Two of these plates, 18 mm apart, make one crank. The origin is the shaft axis; the crank hangs down, and x points outward.

At the origin sits a hub with a 37.96 mm spigot, 5 mm long, six M5 screws on a 50 mm circle (first at x 25, y 0) and a 4 mm dowel at (0, −25). At (0, −91) sits a bearing housing, 56 mm across, with six M5 screws on a 45 mm circle (first at x 22.5) and dowels 22.5 mm above and below its centre. The plate must keep a 35 mm bearing in, and let a 22 mm pin through.

Each plate takes up to 1,130 N along the crank and 770 N across it at the pin. If the crank runs 30° outward it has to hit a fixed block whose near face is at x 48, from y −111 to −131. The bearing housing must not touch that block. Annual quantity 1,800.

The hub's spigot sets the thickness at 5 mm, and S235 plate is ample at these loads. A 37 × 22 mm window halfway leaves two ribs about 11 mm wide. Under 770 N across, each sees 730 / 55 + 385 × 11 / 101 = 13 + 42 = 55 MPa.

The outline is 62 mm round at the hub and tapers to 56 mm at the pin. There the opening is 30 mm: it lets the pin pass and still overlaps the 35 mm bearing all round.

The stop decides the odd shape below the pin. A lug 13 mm wide on the inward side reaches down to y −123. Swung out by 30°, its corner arrives at about x 48, y −114, on the block's face, while the round end passes some 4 mm above it.

The laser cuts the outline. The 38 mm bore and the 4.05 mm dowel holes need better accuracy, so they are machined in one set-up with the screw holes and plugged for the powder coat.

The model, in CadQuery:

```python
"""Crank plate."""

import math
import cadquery as cq

CRANK = 91
CLEAR = {3: 3.4, 4: 4.5, 5: 5.5, 6: 6.6, 8: 9, 10: 10.2}
PLATE_T = 5
HUB_D = 62
HUB_CIRCLE = 50
TIP_D = 56
TIP_CIRCLE = 45
HEEL, HEEL_W = 32, 13  # a lug under the pin; it meets the stop block if the crank runs 30 degrees outward
SPIGOT_D = 38
CRANK_WINDOW = (37, 22)
HUB_DOWEL, HOUSING_DOWELS = -HUB_CIRCLE / 2, (TIP_CIRCLE / 2, -TIP_CIRCLE / 2)  # on the crank's centre line
DOWEL_SLIP = 4.05
BEARING_SHOULDER = 30


def turned(point, degrees):
    """A point of the plan, turned about the centre."""
    c, s = math.cos(math.radians(degrees)), math.sin(math.radians(degrees))
    return (point[0] * c - point[1] * s, point[0] * s + point[1] * c, *point[2:])


def bolt_circle(d, y=0, start=0):
    return [(u, y + v) for u, v in (turned((d / 2, 0), start + 60 * k) for k in range(6))]


CRANK_BOLTS = [*bolt_circle(HUB_CIRCLE), *bolt_circle(TIP_CIRCLE, -CRANK)]
CRANK_DOWELS = [(0, HUB_DOWEL), *[(0, y - CRANK) for y in HOUSING_DOWELS]]

hub, tip, sole = HUB_D / 2, TIP_D / 2, -CRANK - HEEL
taper = math.degrees(math.asin((hub - tip) / CRANK))
top, (x, y) = turned((hub, 0), -taper), turned((tip, 0), -taper)

# the heel's outer side runs from (-hub, 0) to (-tip, sole) and leaves the hub's rim a little lower
lean = math.degrees(math.atan((hub - tip) / -sole))
rim = turned((-hub, 0), 2 * lean)
heel_x = HEEL_W - tip
heel_y = -CRANK - math.sqrt(tip**2 - heel_x**2)

plate = (
    cq.Workplane("XY")
    .moveTo(*top)
    .threePointArc((0, hub), rim)
    .lineTo(-tip, sole)
    .lineTo(heel_x, sole)
    .lineTo(heel_x, heel_y)
    .threePointArc((0, -CRANK - tip), (x, y - CRANK))
    .close()
    .extrude(PLATE_T)
)
for corner, radius in ((-tip, 3), (heel_x, 0.5)):
    plate = plate.edges(cq.selectors.NearestToPointSelector((corner, sole, PLATE_T / 2))).fillet(radius)

window = (
    cq.Workplane("XY", origin=(0, -CRANK / 2, 0))
    .rect(*CRANK_WINDOW)
    .extrude(PLATE_T)
    .edges("|Z")
    .fillet(3)
)
plate = plate.cut(window)

for d, holes in (
    (SPIGOT_D, [(0, 0)]),
    (BEARING_SHOULDER, [(0, -CRANK)]),
    (CLEAR[5], CRANK_BOLTS),
    (DOWEL_SLIP, CRANK_DOWELS),
):
    plate = plate.faces(">Z").workplane(origin=(0, 0, PLATE_T)).pushPoints(holes).hole(d)

result = plate
```
